Please design the large gear that drives a pool robot's scrubbing brush from the wheel motor's shaft.

It meshes with a pinion of 17 teeth, module 1.25, 20 degrees, 7.5 mm wide, at a centre distance of 66.9 mm. The brush should turn 5.3 times as fast as the shaft, which runs at 60 rpm in both directions. The shaft is 10 mm across, 8.5 mm over its flat; the flat starts at your inner face.

Against your outer face sits a belt pulley, keyed to the same shaft. Its toothed end, 19 round grooves of 5 mm pitch and 29 mm outside, can reach 4 mm into you and pass on torque. Seen from your outer face, one groove is centred 13 degrees anticlockwise from the middle of the shaft's flat. Normal load is 1.1 N m; a jammed brush can bring 3.5 N m.

The gear turns in pool water, through a slot 10.5 mm wide, and must stay within a radius of 59 mm. 20,000 a year.

With 17 teeth on the pinion, the ratio and the centre distance both give 90 teeth. The tip circle is then 57.5 mm in radius, inside the 59 mm allowed. A face of 7.5 mm matches the pinion and leaves 1.5 mm each side in the slot.

At a jam the teeth carry 3.5 / 0.05625 = 62 N, about 15 N/mm² at the root. Acetal takes that, runs wet without grease and hardly swells, so I mould the gear in it.

A solid disc would sink and warp, so both faces are recessed to a 3 mm web between hub and rim. Six 20 mm holes lighten the web.

The bore has a flat, but only 3.5 mm of its length remains beside the pulley. The main torque therefore comes through a socket, 4 mm deep, shaped to the pulley's 19 grooves with 0.04 mm of clearance.

The model, in build123d:

```python
"""Brush gear."""

import math
from build123d import *

DRAFT = 1
PIN_DRAFT = 0.6  # bosses, core pins and guides
WHEEL_R = 80
AXLE_Y = 104
BELT_PITCH = 5
BELT_BACK = 1.17
BELT_LAND = 0.57
BELT_TOOTH_R = 1.49
HTD_ROOT, HTD_DEPTH, HTD_FLANK = 2.9, 2.2, 6  # grooves of the pulleys
DRIVE_TEETH, AXLE_TEETH = 19, 36
DRIVE_R, PULLEY_R = (n * BELT_PITCH / (2 * math.pi) for n in (DRIVE_TEETH, AXLE_TEETH))
MODULE, GEAR_TEETH, PINION_TEETH, BACKLASH = 1.25, 90, 17, 0.35
BRUSH_Z = 22.75  # height of the brush's axis above the pool's floor
DRIVE_Z = BRUSH_Z + MODULE * (GEAR_TEETH + PINION_TEETH) / 2
GEAR_X, GEAR_W, SPLINE_L = -139, 7.5, 4
PULLEY_W = 11
PULLEY_FLANGE = 1.5
PULLEY_X = (GEAR_X - GEAR_W - 1, GEAR_X - GEAR_W - 1 - PULLEY_W - PULLEY_FLANGE)  # inner edges of the two belt tracks
IDLER_Y = 62
IDLER_Z = 57.9
IDLER_D = 20
DRIVE_SHAFT = (10, 8.5)
SIDES = (1, -1)


def lean(angle, depth):
    return depth * math.tan(math.radians(angle))


def polar(r, angle):
    return r * math.cos(math.radians(angle)), r * math.sin(math.radians(angle))


def oblong(length, width, r=0, x=0, y=0):
    return [(x + i * length / 2, y + k * width / 2, r) for i, k in ((1, -1), (1, 1), (-1, 1), (-1, -1))]


def outline(corners, inset=0, z=0):
    """The anticlockwise polygon with its corners rounded, moved inward by inset."""
    points, bends = [Vector(x, y, z) for x, y, _ in corners], []
    for k, (*_, r) in enumerate(corners):
        a, b = (points[k] - points[k - 1]).normalized(), (points[(k + 1) % len(points)] - points[k]).normalized()
        turn = math.atan2(a.cross(b).Z, a.dot(b))
        inward = Vector(-a.Y - b.Y, a.X + b.X).normalized()
        corner = points[k] + inward * inset / math.cos(turn / 2)
        r = max(r - math.copysign(1, turn) * inset, 0.4) if r else 0
        reach = r * math.tan(abs(turn) / 2)
        bends.append((corner - a * reach, corner + inward * math.copysign(r / math.cos(turn / 2) - r, turn), corner + b * reach))
    edges = []
    for k, (start, middle, end) in enumerate(bends):
        edges.append(Edge.make_line(bends[k - 1][2], start))
        if (end - start).length > 1e-6:
            edges.append(Edge.make_three_point_arc(start, middle, end))
    return Wire(edges)


def ruled(a, b):
    """The solid between two like outlines, with true planes for its flat sides."""
    solid, faces = Solid.make_loft([a, b], ruled=True), []
    if not solid.faces().filter_by(GeomType.BSPLINE):
        return solid
    for face in solid.faces():
        straight = all((edge @ 1 - edge @ 0).length > edge.length - 1e-7 for edge in face.edges())
        faces.append(Face(Wire.make_polygon([edge @ 0 for edge in face.outer_wire().order_edges()])) if straight else face)
    return Solid(Shell(faces)).fix()


def drafted(corners, z0, z1, inset=0, draft=DRAFT, plane=Plane.XY):
    """A prism from z0 to z1 that narrows toward z1 by the draft."""
    ends = outline(corners, inset, z0), outline(corners, inset + lean(draft, abs(z1 - z0)), z1)
    solid = ruled(*ends) if draft else Solid.extrude(Face(ends[0]), (0, 0, z1 - z0))
    return solid.moved(plane.location)


def peg(d, z0, z1, draft=PIN_DRAFT, x=0, y=0, plane=Plane.XY):
    """A round boss or core pin, d across at z0, that narrows toward z1 by the draft."""
    base, height = Plane((x, y, z0), z_dir=(0, 0, math.copysign(1, z1 - z0))), abs(z1 - z0)
    solid = Solid.make_cone(d / 2, d / 2 - lean(draft, height), height, base) if draft else Solid.make_cylinder(d / 2, height, base)
    return solid.moved(plane.location)


def turned(corners):
    """A solid of revolution about z, from corners (r, z, radius)."""
    return Solid.revolve(Face(outline(corners)).moved(Plane.XZ.location), 360, Axis.Z)


def d_bore(d, flat, z0, z1, draft=0):
    """The room for a shaft with a flat toward +x, narrowest at z0."""
    return peg(d, z0, z1, -draft) & drafted(oblong(2 * d, 2 * d, x=flat - d / 2 - d), z0, z1, 0, -draft)


def pulley_track(teeth, z0, z1, first=0, grow=0):
    """An HTD toothed face that narrows toward z1."""
    r = teeth * BELT_PITCH / (2 * math.pi) - BELT_LAND
    root, mouth, bend = r - HTD_DEPTH, HTD_ROOT / 2 + lean(HTD_FLANK, HTD_DEPTH + 1), BELT_TOOTH_R
    with BuildPart() as track:
        add(peg(2 * (r + grow), z0, z1))
        with PolarLocations(0, teeth, first):
            add(drafted([(root, -HTD_ROOT / 2, bend), (r + 1, -mouth, 0), (r + 1, mouth, 0), (root, HTD_ROOT / 2, bend)], z0, z1, grow, -PIN_DRAFT), mode=Mode.SUBTRACT)
    return track.part


def belt_legs():
    """A belt's pitch line, anticlockwise from the top of the axle's pulley, with the drive's at the origin: (centre, radius, heading on arrival, run before it, wrap)."""
    wheels = [((0, 0), DRIVE_R), ((IDLER_Y, IDLER_Z - DRIVE_Z), -IDLER_D / 2 - BELT_BACK), ((AXLE_Y, WHEEL_R - DRIVE_Z), PULLEY_R)]
    runs = []
    for k, (centre, r) in enumerate(wheels):
        span = Vector(centre) - Vector(wheels[k - 1][0])
        slant = math.asin((r - wheels[k - 1][1]) / span.length)
        runs.append(((math.atan2(span.Y, span.X) - slant) % math.tau, span.length * math.cos(slant)))
    turns = [(after - before) % math.tau for (before, _), (after, _) in zip(runs, runs[1:] + runs[:1])]
    return [(centre, r, heading, run, r * (turn - math.tau * (r < 0))) for (centre, r), (heading, run), turn in zip(wheels, runs, turns)]


BELT_LEGS = belt_legs()
FIRST_TOOTH = (math.pi - BELT_LEGS[0][2]) * PULLEY_R  # along the belt: a tooth lies on top of the axle's pulley
DRIVE_GROOVE = math.degrees(BELT_LEGS[0][2] + (FIRST_TOOTH - BELT_LEGS[0][3]) / DRIVE_R)
SPLINE_X = GEAR_X - GEAR_W + SPLINE_L
DRIVE_MIDDLE_X = PULLEY_X[1] + PULLEY_FLANGE / 2


def inner_track(grow=0):
    """The front belt's track on the drive pulley, which runs on into the brush gear as a spline."""
    return pulley_track(DRIVE_TEETH, -PULLEY_FLANGE / 2, DRIVE_MIDDLE_X - SPLINE_X, DRIVE_GROOVE, grow)


def ring_pocket(inner, outer, floor, mouth):
    """A drafted groove between two radii that opens toward mouth."""
    spread, (low, high) = lean(DRAFT, abs(mouth - floor)), sorted((floor, mouth))
    at = lambda z: spread * (z == mouth)
    return turned([(inner - at(low), low, 0), (outer + at(low), low, 0), (outer + at(high), high, 0), (inner - at(high), high, 0)])


def shaft_bore(shaft, z0, z1):
    """The bore for a motor's shaft and its flat, narrowest at z0."""
    return d_bore(shaft[0] + 0.06, shaft[1] + 0.06, z0, z1, PIN_DRAFT)


def gear_face(teeth):
    """Involute teeth of 20 degrees, the first one on +x."""
    pitch_r = MODULE * teeth / 2
    base, tip, root = pitch_r * math.cos(math.radians(20)), pitch_r + MODULE, pitch_r - 1.25 * MODULE
    involute = lambda r: math.degrees(math.sqrt((r / base) ** 2 - 1) - math.acos(base / r))
    half = lambda r: 90 / teeth - math.degrees(BACKLASH / 4 / pitch_r) + involute(pitch_r) - involute(max(r, base))
    start, edges = max(base, root), []
    for k in range(teeth):
        at = lambda r, side, tooth=k: polar(r, tooth * 360 / teeth + side * half(r))
        for side in SIDES:
            edges.append(Edge.make_three_point_arc(at(start, side), at((start + tip) / 2, side), at(tip, side)))
            if start > root:
                edges.append(Edge.make_line(at(root, side), at(start, side)))
        edges += [Edge.make_three_point_arc(at(tip, -1), at(tip, 0), at(tip, 1)), Edge.make_three_point_arc(at(root, 1), at(root, 0, k + 0.5), at(root, -1, k + 1))]
    return Face(Wire.combine(edges)[0])


hub, rim = DRIVE_R + 2, MODULE * (GEAR_TEETH / 2 - 3.5)
with BuildPart() as gear:
    extrude(gear_face(GEAR_TEETH), GEAR_W, (0, 0, 1))
    add([ring_pocket(hub, rim, (GEAR_W + side * 3) / 2, GEAR_W * (side > 0)) for side in SIDES], mode=Mode.SUBTRACT)
    add([shaft_bore(DRIVE_SHAFT, 0, GEAR_W), inner_track(0.04).moved(Pos(0, 0, GEAR_X - DRIVE_MIDDLE_X))], mode=Mode.SUBTRACT)
    with PolarLocations((hub + rim) / 2, 6):
        Cylinder(10, 2 * GEAR_W, mode=Mode.SUBTRACT)

result = gear.part
```
